The front jaw of a block gripper hangs from two arms and is driven by one flat air cylinder between them. This part carries the cylinder's force to both arms. Datum: the gripper frame's top face and the jaw's middle.

- Arms: aluminium tubes with inner faces at ±175, from 43 to 113 above the frame, with walls of 5 and corners rounded by 6. The joint is permanent.
- Cylinder rod: horizontal, axis 32 above the frame. It is 20 thick with a shoulder, then an M16 end 46 long that also takes a nut 8 high.
- The part travels 50 mm with the jaw and must not touch the frame.
- Force: 3.0 kN pushing, 2.8 pulling, at every grip.
- Rod and bore must agree after the jaw is welded.
- Keep it light. 400 a year.

The rod lies below the arms, so a straight bar between them would miss it. I cut a 350 long bar with a tongue in its middle from 6061 plate. The bar spans heights 44 to 100, within the arms' height for welding. Its lowest 5 mm face the tubes' rounded corners, where the weld fills a gap of up to 2.7. The tongue tapers from 140 to 60 wide and ends at 10, clear of the frame.

Taken as simply supported, the bar sees 3000 × 350 / 4 = 263 N m. At the middle 90 − 17 = 73 mm of height remains, and at 20 thick the stress is 263,000 / (73 × 20² / 6) = 54 MPa. A plate of 12 would see 150 MPa, too much for a load that repeats at every grip.

The welds hold the bar's ends, though, and so bear up to 3000 × 350 / 8 = 131 N m, or 131,000 / (56 × 20² / 6) = 35 MPa. Welded aluminium stands a repeated load far worse than plain plate, so the welds, not the middle, set the tie's life. Their toes must be needle-peened before painting, and cracks are to be looked for there first.

The hole is 17, so the rod's 20 mm shoulder pushes on one face and the nut pulls on the other. It is drilled on the welded jaw, where its place no longer shifts. The rod's threaded end has ample length for plate and nut.

The model, in CadQuery:

```python
"""Front tie."""

import cadquery as cq

ARM_TUBE = (50, 70, 5, 6)
STRINGER_X = 200
END_TIE_L = 2 * STRINGER_X - ARM_TUBE[0]

FLAT_CYLINDER_RISE = 32
END_TIE_Y, END_TIE_T, FRONT_TIE_TONGUE = (44, 100), 20, [(30, 10, 10), (70, 44, 20)]

(tip_x, tip_y, tip_r), (root_x, root_y, root_r) = FRONT_TIE_TONGUE
side = [(tip_x, tip_y), (root_x, root_y), *((END_TIE_L / 2, y) for y in END_TIE_Y)]

result = (
    cq.Workplane("XY")
    .polyline(side + [(-x, y) for x, y in side[::-1]])
    .close()
    .extrude(END_TIE_T)
    # the tip of the tongue
    .edges("|Z")
    .edges("<Y")
    .fillet(tip_r)
    # the hollow corners at its root
    .edges("|Z")
    .edges(cq.selectors.BoxSelector((-root_x - 1, root_y - 1, 0), (root_x + 1, root_y + 1, END_TIE_T)))
    .fillet(root_r)
    .faces(">Z")
    .workplane(origin=(0, FLAT_CYLINDER_RISE, 0))
    .hole(17)
)
```
